Please draw the underside closure for a small servo that sits in a dusty model aircraft. It covers the circuit board and takes the heads of the screws that hold the case together.

Take the centre of its bottom face as datum, x toward the motor end, z up, in mm. The case above ends at z 5.8, 23.5 x 11.5 with corner radius 0.9. Its 1.2 wall has a rebate on the inner side, 0.6 wide and 0.8 deep. Four screws come from below at x ±10.25, y ±4.25: shank 1.2, heads 2.3 across and 1.0 high, nothing to stand below z 0. The board is 16.6 x 8.8, centred, with its lower face at z 2.5 and components hanging from it; a knock must not tear its solder joints. A soft cable neck, 4.7 wide and 2.5 high, crosses the -x wall, centred at z 6.1, and is to be gripped at 2.3. We make 300,000 a year.

A shallow tray in ABS does this, injection moulded with its opening upward and 0.6 degree of draft. The floor is 1.0 mm thick, which leaves 1.5 mm for components under the board.

Four ledges rise to z 2.3 and reach 0.3 mm under the board's long edges. The 0.2 mm gap means that they carry nothing until a knock bends the board, and then they back it up.

Lips 0.55 mm thick and 0.7 mm high enter the case's rebate with 0.05 mm of play, along both sides and the motor end. They make dust turn a corner. The cable end has no lip, because the notch for the neck takes up its middle.

Each corner is cut back 1.0 mm high round its screw, so the heads finish level with the bottom face. The screw holes are 1.3 mm, clear of the 1.2 mm shanks.

The part in build123d (millimetres):

```python
"""Bottom cover."""

from math import radians, tan
from build123d import *

LENGTH, WIDTH = 23.5, 11.5  # at the lower seam, from which the draft runs both ways
DRAFT, COVER_DRAFT = 0.6, 1.0
CORNER = 0.9
LOWER_SEAM, UPPER_SEAM = 5.8, 16.7
EDGE_R = 0.3
RELIEF_R, RELIEF_H = 1.25, 1.0  # corner reliefs for the screw heads
WALL = 1.2
FLOOR = 1.0
DECK_UNDER = 14.8
LIP_T = 0.6
LIP_H = 0.7
SEAM_PLAY = 0.05
SCREW_INSET = 1.5  # from the sides and ends, where the heads show
SCREW_X, SCREW_Y = LENGTH / 2 - SCREW_INSET, WIDTH / 2 - SCREW_INSET
BOTTOM_POST = 1.85
RIB_T, INSIDE_R, FLOOR_R = 0.9, 0.25, 0.15
LEAD_IN = 0.3
CASE_SCREW_CLEAR = 1.3
MOTOR_L = 11.5
BOARD_W = 8.8
BOARD_T = 0.8
BOARD_TOP = DECK_UNDER - MOTOR_L
LEDGE_PITCH, LEDGE_GRIP, LEDGE_PLAY = 13.0, 0.3, 0.2
LEAD_Z = 6.1
NECK_W = 4.7
NECK_H = 2.3
ON_BASE = (Align.CENTER, Align.CENTER, Align.MIN)


def level(z):
    return Plane.XY.offset(z)


def lean(z):
    """What the draft has taken off each side of the case at height z."""
    return abs(min(z, UPPER_SEAM) - LOWER_SEAM) * tan(radians(DRAFT)) + max(z - UPPER_SEAM, 0) * tan(radians(COVER_DRAFT))


def screw_places():
    return GridLocations(2 * SCREW_X, 2 * SCREW_Y, 2, 2)


def footprint(z, corner, length=LENGTH):
    """The case's outline at height z."""
    less = 2 * lean(z)
    with BuildSketch(level(z)) as outline:
        RectangleRounded(length - less, WIDTH - less, corner)
    return outline.sketch


def corner_posts(z, radius):
    """Four corner squares, each rounded about its screw."""
    side = 4 * SCREW_INSET
    with BuildSketch(level(z)) as posts:
        with GridLocations(2 * (SCREW_X - radius) + side, 2 * (SCREW_Y - radius) + side, 2, 2):
            RectangleRounded(side, side, radius)
    return posts.sketch


def room(z, wall, post):
    """The outline inside a wall at height z, round the four screw posts."""
    less = 2 * (wall + lean(z))
    posts = corner_posts(0, post)
    with BuildSketch(level(z)) as outline:
        Rectangle(LENGTH - less, WIDTH - less)
        add(posts, mode=Mode.SUBTRACT)
        fillet([v for v in outline.vertices() if abs(v.X) > (LENGTH - less) / 2 - 0.01 or abs(v.Y) > (WIDTH - less) / 2 - 0.01], INSIDE_R)
    return outline.sketch


def notch():
    """The opening for the strain relief, seen from the cable end."""
    with BuildSketch(Plane.YZ.offset(-LENGTH / 2 - 1)) as opening:
        with Locations((0, LEAD_Z)):
            Rectangle(NECK_W, NECK_H)
    return opening.sketch


def drafted(outline, height, angle=DRAFT, edge=0):
    """An outline drawn up or down from its own level, narrowing by the draft; edge rounds its far end."""
    base = Plane.XY.offset(outline.center().Z)
    with BuildPart() as prism:
        extrude(outline, amount=abs(height), dir=(0, 0, 1 if height > 0 else -1))
        draft(prism.faces().filter_by(lambda f: abs(f.normal_at().Z) < 0.5), base, angle if height > 0 else -angle)
        if edge:
            fillet(prism.faces().sort_by(Axis.Z)[-1 if height > 0 else 0].edges(), edge)
    return prism.part


with BuildPart() as cover:
    add(drafted(footprint(LOWER_SEAM, CORNER), -LOWER_SEAM, edge=EDGE_R))
    extrude(corner_posts(0, RELIEF_R), amount=RELIEF_H, mode=Mode.SUBTRACT)
    # lips along both sides and the motor end
    with BuildSketch(level(LOWER_SEAM)):
        with GridLocations(0, WIDTH - 2 * WALL + LIP_T - SEAM_PLAY, 1, 2):
            Rectangle(2 * (SCREW_X - BOTTOM_POST), LIP_T - SEAM_PLAY)
        with Locations((LENGTH / 2 - WALL, 0)):
            Rectangle(LIP_T - SEAM_PLAY, 2 * (SCREW_Y - BOTTOM_POST), align=(Align.MIN, Align.CENTER))
    extrude(amount=LIP_H)
    chamfer(cover.edges().group_by(Axis.Z)[-1], LEAD_IN / 2)
    add(drafted(room(LOWER_SEAM, WALL, BOTTOM_POST), FLOOR - LOWER_SEAM, edge=FLOOR_R), mode=Mode.SUBTRACT)
    extrude(notch(), amount=1.5 + WALL, mode=Mode.SUBTRACT)
    # ledges that back the board up under a knock
    with Locations((0, 0, FLOOR)), GridLocations(LEDGE_PITCH, BOARD_W - 2 * LEDGE_GRIP + WALL, 2, 2):
        Box(RIB_T, WALL, BOARD_TOP - BOARD_T - LEDGE_PLAY - FLOOR, align=ON_BASE)
    with Locations(level(LOWER_SEAM)), screw_places():
        Hole(CASE_SCREW_CLEAR / 2, LOWER_SEAM)

result = cover.part
```
